The kicking lever of a soccer robot needs its lower end: the part that a plunger pushes and that strikes the ball.

Datum: the lever's pivot; x forward, z up.
- Lever head: flat front face at x = 11, from z = 13 to -57, with M6 threads at z = -16 and -45.
- Plunger: a domed nose touches the part's rear face at x = 11, z = -144, with up to 600 N.
- Ball: 220 mm, 430 g, centre about 150 mm forward at z = -175. Strike it below its centre, so that it lifts.
- With the plunger at full force, the ball pushes back with about 370 N along the line from its centre.
- The deck, from z = -185 to -193, has a slot 29 mm wide that begins at x = 8.
- Floor at z = -285; stay 20 mm above it.
- The lever swings 26 degrees forward, thousands of times. A rubber stop then catches its tail, over up to 16 degrees more; a shot that misses the ball leaves 12 J for it.
- Six a year.

A strip with one bend does the job: it hangs down in front of the lever head, then turns forward under the ball. The tip ends 66 mm forward at z = -247 and meets the ball well below its centre. The underside stays about 31 mm above the floor.

It is the tip's upper edge that strikes. Left square, it would be a sharp edge of hardened steel that can cut the ball, or a hand. So that edge and the tip's two corners are rounded to 3 mm, and the ball meets the round. All other edges are broken by 0.3 mm, which the model leaves out. Both are done while the steel is soft.

During the push, bending is worst where the nose touches. The ball's 370 N acts there on an arm of about 111 mm, so 41 N m. A 25 x 5 mm section has 104 mm³, which gives about 400 MPa. Mild steel would stay bent, so I use 42CrMo4, laser-cut and bent soft, then oil-quenched and tempered to 42 HRC and blackened.

A shot that misses the ball bends the strip more, when the stop catches the lever. If the stop's force rises evenly, 12 J over 16 degrees (0.28 rad) peak at 2 x 12 / 0.28, about 86 N m. Nearly all of that brakes the strip, and about three quarters, 64 N m, pass the lower screw hole. The section left there has 77 mm³, which gives about 830 MPa. At 42 HRC the steel yields at about 1200 MPa, so the strip springs back, with some room for rubber that stiffens. Look for cracks at that hole after a run of missed shots.

The inside bend radius is 10 mm, twice the thickness. At 25 mm wide, the strip has 2 mm on each side in the deck's slot. Two 6.6 mm holes take the M6 screws; both lie where the head backs the strip, away from the highest bending of the push. The lower one takes the highest bending of a missed shot, as worked out above.

The model, in build123d:

```python
"""Blade. The origin is on the lever's pivot; x points forward, y up (the brief's z) and z along the pivot.
PIVOT_X, PIVOT_Z and the blade's heights and tip are given from the robot's centre, on the floor."""

from math import radians, sin, tan
from build123d import *

PIVOT_X = 160
PIVOT_Z = 285
LEVER_FRONT = 11
BLADE_W, BLADE_T, BLADE_R, BLADE_TOP, BLADE_HEEL, BLADE_TIP = 25, 5, 10, 280, 32, (226, 38)
BLADE_SCREW_Z = (269, 240)
BLADE_TIP_R = 3  # the tip's upper edge strikes the ball, and could cut it if left sharp
PITCH = {3: 0.5, 4: 0.7, 5: 0.8, 6: 1, 8: 1.25}
TAP_DRILL = {3: 2.5, 4: 3.3, 5: 4.2, 6: 5, 8: 6.8}
CLEAR = {3: 3.4, 4: 4.5, 5: 5.5, 6: 6.6}
POINT = 0.3  # height of a drill's point, in diameters


def bends_of(points, closed):
    """For each corner (x, y, radius) of a line: where its rounding starts, its middle and where it ends."""
    out = []
    for k, p in enumerate(points):
        here = Vector(p[0], p[1])
        if len(p) < 3 or not p[2] or not closed and k in (0, len(points) - 1):
            out.append((here, None, here))
            continue
        back, on = ((Vector(*q[:2]) - here).normalized() for q in (points[k - 1], points[(k + 1) % len(points)]))
        half = radians(back.get_angle(on)) / 2
        reach = p[2] / tan(half)
        out.append((here + back * reach, here + (back + on).normalized() * (p[2] / sin(half) - p[2]), here + on * reach))
    return out


def outline(points):
    """A face through corners (x, y) or (x, y, radius)."""
    if sum(a[0] * b[1] - a[1] * b[0] for a, b in zip(points, points[1:] + points[:1])) < 0:
        points = points[::-1]
    corners, edges = bends_of(points, True), []
    for (start, middle, end), following in zip(corners, corners[1:] + corners[:1]):
        if middle is not None:
            edges.append(Edge.make_three_point_arc(start, middle, end))
        if (following[0] - end).length > 1e-6:
            edges.append(Edge.make_line(end, following[0]))
    return Face(Wire(edges))


def strip(points, t, r):
    """The section of bent sheet, t thick, along a middle line; r is the inside radius."""
    line, sides = [Vector(*p) for p in points], ([], [])
    ways = [(b - a).normalized() for a, b in zip(line, line[1:])]
    for p, before, after in zip(line, ways[:1] + ways, ways + ways[-1:]):
        left = Vector(-before.Y - after.Y, before.X + after.X) / (1 + before.dot(after))
        turn = before.cross(after).Z
        for side, way in zip(sides, (1, -1)):
            q = p + left * (way * t / 2)
            side.append((q.X, q.Y, 0 if abs(turn) < 1e-6 else r if turn * way > 0 else r + t))
    return outline(sides[0] + sides[1][::-1])


def spun(points):
    """The half section (radius, z) of a round piece, ready to revolve about z."""
    return Plane.XZ * outline(points)


def facing(at, way, x_dir=None):
    """A place whose z points along way."""
    return Plane(origin=at, x_dir=x_dir, z_dir=way).location


def plain(at, along, d, depth):
    return {"at": tuple(at), "along": tuple(along), "d": d, "depth": depth}


def through(at, along, d, t):
    return plain(at, along, d, t + 0.5)


def tapped(at, along, size, depth):
    return {**plain(at, along, TAP_DRILL[size], depth + 3 * PITCH[size]), "tap": size, "tap_depth": depth}


def drilling(holes):
    """What a table of holes takes away."""
    cuts = []
    for h in holes:
        r = h.get("ream", h["d"]) / 2
        mouth = h.get("tap", 2 * r) / 2
        side = [(h["countersink"] / 2, 0), (mouth, h["countersink"] / 2 - mouth)] if "countersink" in h else [(mouth, 0)]
        if "tap" in h:
            side += [(mouth, h["tap_depth"]), (r, h["tap_depth"])]
        shape = spun([(0, 0), *side, (r, h["depth"]), (0, h["depth"] + 2 * r * POINT)])
        cuts.append(Solid.revolve(shape, 360, Axis.Z).moved(facing(h["at"], h["along"])))
    return cuts


LEVER_THREADS = [tapped((LEVER_FRONT, z - PIVOT_Z, 0), (-1, 0, 0), 6, 13) for z in BLADE_SCREW_Z]

middle = LEVER_FRONT + BLADE_T / 2
line = [(middle, BLADE_TOP - PIVOT_Z), (middle, BLADE_HEEL - PIVOT_Z), (BLADE_TIP[0] - PIVOT_X, BLADE_TIP[1] - PIVOT_Z)]
with BuildPart() as blade:
    extrude(strip(line, BLADE_T, BLADE_R), BLADE_W / 2, both=True)
    add(drilling([through(h["at"], (1, 0, 0), CLEAR[6], BLADE_T) for h in LEVER_THREADS]), mode=Mode.SUBTRACT)
    tip = blade.faces().sort_by(Axis.X)[-1]
    fillet(tip.edges().sort_by(Axis.Y)[1:], BLADE_TIP_R)  # its upper edge and two corners; all other edges are broken by 0.3, not drawn

result = blade.part
```
